This claw is the biting jaw of a toy beetle, and is stored inside a dinosaur's tail when that figure is built instead. It swings on its own trunnions, in 2.8 mm bores whose bosses stand 18.2 mm apart and whose bottoms are 21.6 mm apart. A flat link, 2 mm thick, moves it from the middle. The link's hook, 4 mm across with a 2.05 mm bore, clips by hand round a bar that lies 8.7 mm above and 2.6 mm behind the trunnions' axis. Clipping may take up to 15 N. In storage there is 27 mm ahead of that axis, narrowing to 8 mm across at the far end. The claw should look sharp but not be so. Two hundred thousand a year are wanted.

The claw is a curved, hollow scoop in red ABS, injection moulded. It is open along its rim and at its root, so a core can leave it, and its walls are 1.4 mm. It tapers from about 18 mm across at the root to a blunt 6 at the tip, 25 mm ahead of the trunnions, and so fits the storage space.

The trunnions are 2.6 mm across and 21.2 over their ends, which leaves 0.2 mm of play in each direction. They lie on the rim, where the mould parts, so they form without slides.

A slot 4.8 mm wide through the back lets the link in, and a 2 mm bar crosses it. With 15 N in the middle of that span, the bar sees 15 × 4.8 / 4 = 18 N mm. Divided by its section modulus of 0.79 mm³ that is 23 MPa, which ABS stands for a short push. A wider slot would raise it in proportion.

The model, in build123d:

```python
"""Pincer. An open claw: X along it toward the tip, Z out of its back.

The origin is at the root end of the back, 6 mm behind and 11 mm above the trunnions' axis.
"""

import math
from build123d import *

ADD, CUT, KEEP = Mode.ADD, Mode.SUBTRACT, Mode.INTERSECT
LEFT, RIGHT = 1, -1
WALL = 1.4
DRAFT = 1
PINCER_BACK = [(31, -0.2), (23.5, -3.6, 20), (12.5, -5.6, 8), (0, 0)]  # x, z
PINCER_RIM = [(0, -10), (12, -12), (20, -10), (31, -2.9)]
PINCER_PLAN = [(0, 9.2), (12, 8.6, 30), (24, 5.4, 60), (31, 3.3, 1)]
TRUNNION_X, TRUNNION_D, TRUNNION_Y = 6, 2.6, 10.6
CROSSBAR, CROSSBAR_D, PINCER_SLOT = (3.4, -2.3), 2, (-1, 7.5, -2.4, 2.4)


def oblong(x0, x1, y0, y1, radius=0):
    return [(x0, y0, radius), (x1, y0, radius), (x1, y1, radius), (x0, y1, radius)]


def both_sides(half):
    """A whole outline from its +y half, given from -x to +x."""
    return [(p[0], -p[1], *p[2:]) for p in half] + [p for p in half[::-1] if p[1]]


def outline(points, z=0, inset=0, plane=Plane.XY):
    """A sketch with rounded corners at height z over a plane, set in by one amount, or by one for each side."""
    count = len(points)
    insets = inset if isinstance(inset, list) else [inset] * count
    spots = [Vector(p[0], p[1]) for p in points]
    ways = [(spots[(k + 1) % count] - spots[k]).normalized() for k in range(count)]
    sines = [ways[k - 1].cross(ways[k]).Z for k in range(count)]
    spots = [spots[k] + (ways[k] * insets[k - 1] - ways[k - 1] * insets[k]) / sines[k] for k in range(count)]
    halves = [math.atan2(abs(sines[k]), ways[k - 1].dot(ways[k])) / 2 for k in range(count)]
    radii = [max(p[2] - insets[k] * math.copysign(1, sines[k]), 0.2) if p[2:] and p[2] else 0 for k, p in enumerate(points)]
    runs = [r * math.tan(h) for r, h in zip(radii, halves)]
    fits = [min(1, 0.97 * (spots[(k + 1) % count] - spots[k]).length / (runs[k] + runs[(k + 1) % count] or 1e-9)) for k in range(count)]
    runs = [runs[k] * min(fits[k - 1], fits[k]) for k in range(count)]
    edges = []
    for k in range(count):
        start, end, after = spots[k] - ways[k - 1] * runs[k], spots[k] + ways[k] * runs[k], (k + 1) % count
        if runs[k]:
            edges.append(Edge.make_tangent_arc(start, ways[k - 1], end))
        edges.append(Edge.make_line(end, spots[after] - ways[k] * runs[after]))
    return Face(Wire(edges)).moved(plane.offset(z).location)


def circle(at, d, z, plane=Plane.XY):
    return Face(Wire.make_circle(d / 2, Plane((*at, z)))).moved(plane.location)


def lean(height, draft=DRAFT):
    return abs(height) * math.tan(math.radians(draft))


def pad(points, z0, z1, mode=ADD, draft=DRAFT, inset=0, bevel=0, plane=Plane.XY):
    """An extrusion that narrows from z0 to z1 by its draft, with a bevel round its end."""
    levels = [(z0, inset), (z1 - math.copysign(bevel, z1 - z0), inset + lean(z1 - z0, draft))]
    levels += [(z1, levels[1][1] + bevel)] * bool(bevel)
    return loft([outline(points, z, by, plane) for z, by in levels], ruled=True, mode=mode)


def boss(at, d, z0, z1, mode=ADD, draft=0, bevel=0, plane=Plane.XY):
    """The same for a round boss, pin or hole."""
    levels = [(z0, d), (z1 - math.copysign(bevel, z1 - z0), d - 2 * lean(z1 - z0, draft))]
    levels += [(z1, levels[1][1] - 2 * bevel)] * bool(bevel)
    return loft([circle(at, across, z, plane) for z, across in levels], ruled=True, mode=mode)


def across(points, half, mode=ADD, inset=0):
    """An x, z outline extruded to both sides."""
    return pad(points, -half, half, mode, draft=0, inset=inset, plane=Plane.XZ)


TRUNNION = (TRUNNION_X, PINCER_RIM[0][1] + (PINCER_RIM[1][1] - PINCER_RIM[0][1]) * TRUNNION_X / PINCER_RIM[1][0])


def pincer_room(wall):
    """Open at the rim and at the root."""
    with BuildPart() as room:
        pad(both_sides([(-3, PINCER_PLAN[0][1]), *PINCER_PLAN[1:]]), -14, 2, inset=wall, draft=2)
        across([(-4, -16), (33, -16), (33, 0.7), *PINCER_BACK[1:-1], (-4, 1.8)], 12, KEEP, inset=wall)
    return room.part


room = pincer_room(WALL)
with BuildPart() as claw:
    pad(both_sides(PINCER_PLAN), -13, 2, draft=2)
    across(PINCER_RIM + PINCER_BACK, 12, KEEP)
    add(room, mode=CUT)
    pad(oblong(*PINCER_SLOT), -7, 2, CUT, draft=0)
    boss(CROSSBAR, CROSSBAR_D, -PINCER_SLOT[3] - 1, PINCER_SLOT[3] + 1, plane=Plane.XZ)
    for side in (LEFT, RIGHT):
        boss(TRUNNION, TRUNNION_D, side * 7.7, side * TRUNNION_Y, bevel=0.3, plane=Plane.XZ)

result = claw.part
```
